If a linear axis overruns, its carriage must land on something soft. Two stops work side by side at each end of the travel, four per axis, so 12,000 a year.

Each stop mounts in a blind hole, 8 mm in diameter and 7 mm deep, in the face of a metal end cap. It has to stay in without glue or screws. At the end of its normal stroke the carriage's flat end is 18.5 mm from that face. It should travel 0.5 mm more before it touches, and must never come closer than 9 mm, where metal parts meet. The worst case is 117 kg at 0.5 m/s with the drive off; the spinning screw and motor add a few joules. The surroundings are indoors, with some grease about.

A pair has to absorb ½ × 117 × 0.5² = 14.6 J within 9 mm. That calls for a stiff, tough elastomer, so I use polyurethane of 98 Shore A, injection moulded.

The body is 18 mm long, which leaves the 0.5 mm free. It tapers from 13 to 11 mm and has a 3.6 mm core, about 103 mm² on average. With a modulus of 60 MPa one buffer gives 60 × 103 / 18 = 343 N/mm, and a pair stops the carriage in 6.5 mm at 4.5 kN. At 40 MPa it needs 8.0 mm and keeps only 3.9 J for the spin. The real modulus is to be tested.

The pin is 8.2 mm with an 8.6 mm barb, and 6 mm long, so it grips the hole without reaching its floor. The core runs through the pin, which lets it squeeze in. The mould parts at the shoulder, and the barb strips out.

The part in CadQuery (millimetres):

```python
"""Buffer. Its barbed pin holds it in the cap, its shoulder bears there at z = 0, and its tip stops the carriage."""

import cadquery as cq

END_GAP = 18.5
OVERRUN = 0.5  # free travel past each end of the stroke
BUFFER_D, BUFFER_TIP_D, BUFFER_CORE_D = 13, 11, 3.6
BUFFER_L = END_GAP - OVERRUN
BUFFER_PIN_D, BUFFER_PIN_L = 8.2, 6
BARB_D, BARB_Z = 8.6, -3

pin, core = BUFFER_PIN_D / 2, BUFFER_CORE_D / 2
core_end = cq.selectors.BoxSelector(
    (-core - 0.2, -core - 0.2, BUFFER_L - 3.2), (core + 0.2, core + 0.2, BUFFER_L - 2.8), boundingbox=True
)
buffer = (
    cq.Workplane("XZ")
    .polyline([
        (core + 0.45, -BUFFER_PIN_L), (pin - 0.7, -BUFFER_PIN_L), (BARB_D / 2, BARB_Z), (pin, BARB_Z + 0.3), (pin + 0.05, 0), (BUFFER_D / 2, 0),
        (BUFFER_D / 2 - 0.05, 2.6), (BUFFER_TIP_D / 2, BUFFER_L), (0, BUFFER_L), (0, BUFFER_L - 3), (core, BUFFER_L - 3),
    ])
    .close()
    .revolve(360, (0, 0), (0, 1))
    .faces(">Z").edges("%CIRCLE").fillet(1.5)
    .edges("%CIRCLE").edges(core_end).fillet(0.8)
)

result = buffer
```
